Removable bearing support for the free end of a scrubbing roller.

- Datum: the roller's axis at the outer face of the deck's end plate; x along the robot, z up. The floor is at z -75.
- The end plate has an arch of radius 78 round the axis, open below. The 150 mm roller must come out through it once this part is off.
- M6 threads in the end plate at x ±55, z 92.
- Bearing housing: a 49.9 barrel that passes inward, a 76 flange outside, three M5 screws on radius 31.5 at 90°, 210° and 330°.
- The robot's skirt ends at z 115; the part must pass under it.
- Load: about 220 N up, 190 N along x when the brush jams; three times the former over bumps.
- Detergent, grit and constant splash.
- 600 a year, two per robot.

Two screws should free the roller, so the plate hangs from its top edge and reaches down over the arch. Both screws sit 107 mm from the axis, 29 mm outside the arch, in solid metal.

It is laser-cut from 6 mm stainless 304, since paint would not last in this splash. In the plate's plane, a jam gives 190 N × 92 mm = 17 N m, or about 160 N on each screw. The roller bears on its spindle about 57 mm inboard, so bumps also bend the plate: 660 N × 57 mm = 38 N m on about 740 mm³ is 51 MPa, which it bears. The thickness also gives the housing's M5 screws 6 mm of thread, so no nuts are needed behind.

A 50 mm hole centres the housing. The top is 144 mm wide for the screws, and the foot narrows to 70. The plate ends 107 mm above the axis, 8 under the skirt, and 33 mm above the floor. The M6 holes are 6.6 mm.

The part in build123d (millimetres):

```python
"""Idler plate, drawn lying flat: y here is the brief's z, and z is the thickness."""

import math
from build123d import *

def polar(r, angles, middle=(0, 0)):
    return [(middle[0] + r * math.cos(math.radians(a)), middle[1] + r * math.sin(math.radians(a))) for a in angles]


END_T = 6
HOUSING_SCREWS = polar(31.5, (90, 210, 330))
IDLER_SCREWS = [(-55, 92), (55, 92)]
CUT = Mode.SUBTRACT
UP = (Align.CENTER, Align.CENTER, Align.MIN)
CLEAR = {3: 3.4, 4: 4.5, 5: 5.5, 6: 6.6, 8: 9, 10: 11}  # clearance holes


def holes(d, at, z0, z1, plane=Plane.XY):
    with Locations(*[plane.location * Pos(x, y, z0) for x, y in at]):
        Cylinder(d / 2, z1 - z0, align=UP, mode=CUT)


def outline(points, r=0):
    """A polygon with rounded corners."""
    with BuildSketch() as shape:
        with BuildLine():
            Polyline(*points, close=True)
        make_face()
        if r:
            fillet(shape.vertices(), r)
    return shape.sketch


def prism(shape, z0, z1, mode=Mode.ADD, plane=Plane.XY):
    extrude(plane.offset(z0) * shape, z1 - z0, dir=plane.z_dir, mode=mode)


def flat(shape, t, *drilled):
    """A plate with holes, given as (diameter, places)."""
    with BuildPart() as plate:
        prism(shape, 0, t)
        for d, at in drilled:
            holes(d, at, 0, t)
    return plate.part


result = flat(outline([(-35, -42), (35, -42), (72, 70), (72, 107), (-72, 107), (-72, 70)], 10), END_T, (50, [(0, 0)]), (5, HOUSING_SCREWS), (CLEAR[6], IDLER_SCREWS))
```
